A drying oven's hot chamber needs a seal all round its mouth, against the door and against the cabinet.

- Datum: the cabinet's front face, and the chamber's inner walls, 520 × 530 mm with 15 mm corners.
- Chamber rim: 1 mm sheet, standing 7 mm in front of the face.
- The cabinet's opening has square corners. It leaves a gap round the rim, to be covered: 4 mm along the sides and 12.3 mm across the corners. When hot, the chamber grows up to 2.5 mm across the face.
- Twelve sheet tabs on the face can hold the seal. They cover 10 to 18 mm outside the inner walls, with 1.8 mm beneath them.
- Door: a flat 520 × 530 mm panel, 17 mm in front of the face when shut.
- Shelves slide out 19.5 mm inside the side walls.
- Closing the door, latch included, may take 50 N.
- 250 °C for days, at times up to 300 °C; moist air and ethanol wipes.
- It comes off for replacement. 1,500 a year.

Two gaps need closing, one to the door and one to the cabinet, so one section does both. It is silicone, pressed as a single loop without a joint. It must be a heat-stabilised grade, which suits 250 °C; common silicone is good for about 200 °C in long use. Near 300 °C even the better grade ages fast, and that needs a test.

A 7 mm deep slot, 0.9 mm wide, goes over the 1 mm rim, and two small beads inside it grip the sheet. A flange reaches 17 mm outside the chamber wall. It bridges the 4 mm gap and lies on the cabinet for 12 mm, so it can slide as the chamber grows. In the corners less is left: from the centre of the rim's curve the flange reaches 15 + 17 = 32 mm and the opening 20 × √2 = 28.3 mm, so it lies on the cabinet for 3.7 mm. That still covers the gap, but the flange can't be made much narrower. It is 2 mm thick under tabs that leave 1.8 mm, and so is lightly held.

Toward the door stands a slanting lip, tapering from about 2.1 to 1.3 mm. Its free tip is 20 mm in front of the face, and the door bends it back by 3 mm. Bending takes less force than squashing a solid bead. The tip reaches 10.5 mm inward: it lands on the flat of the panel, clears the shelves by 9 mm, and still has a 4.5 mm radius in the corners.

The model, in CadQuery:

```python
"""Door seal."""

import cadquery as cq

T = 1
FRONT_Y = -67
DOOR_T = 49
DOOR_BACK = FRONT_Y + DOOR_T
CHAMBER_W = 520
CHAMBER_H = 530
COVE = 15
SEAL_LIP = [(-9.5, 3 - DOOR_BACK - T), (-10.5, 2.2 - DOOR_BACK - T)]  # its free tip, which the door's pan bends back by 3 of 20
RIM_Y = -7


def window(w, h, r):
    x, y = w / 2, h / 2
    return (
        cq.Workplane("XY")
        .moveTo(x, r - y)
        .lineTo(x, y - r)
        .tangentArcPoint((-r, r))
        .lineTo(r - x, y)
        .tangentArcPoint((-r, -r))
        .lineTo(-x, r - y)
        .tangentArcPoint((r, -r))
        .lineTo(x - r, -y)
        .tangentArcPoint((r, r))
        .close()
    )


rim = -RIM_Y
slot = [(0.05, 0), (0.05, 1.5), (0.3, 2.3), (0.05, 3.1), (0.05, rim), (0.95, rim), (0.95, 5.6), (0.7, 4.8), (0.95, 4), (0.95, 0)]
section = [(-1.5, 0), *slot, (17, 0), (17, 1), (15, 2), (3, 2), (2.6, rim + 2), (1, rim + 2.5), *SEAL_LIP, (-1.5, rim + 2)]
seal = (
    cq.Workplane("XZ", origin=(CHAMBER_W / 2, COVE - CHAMBER_H / 2, 0))
    .polyline(section)
    .close()
    .sweep(window(CHAMBER_W, CHAMBER_H, COVE))
)

result = seal
```
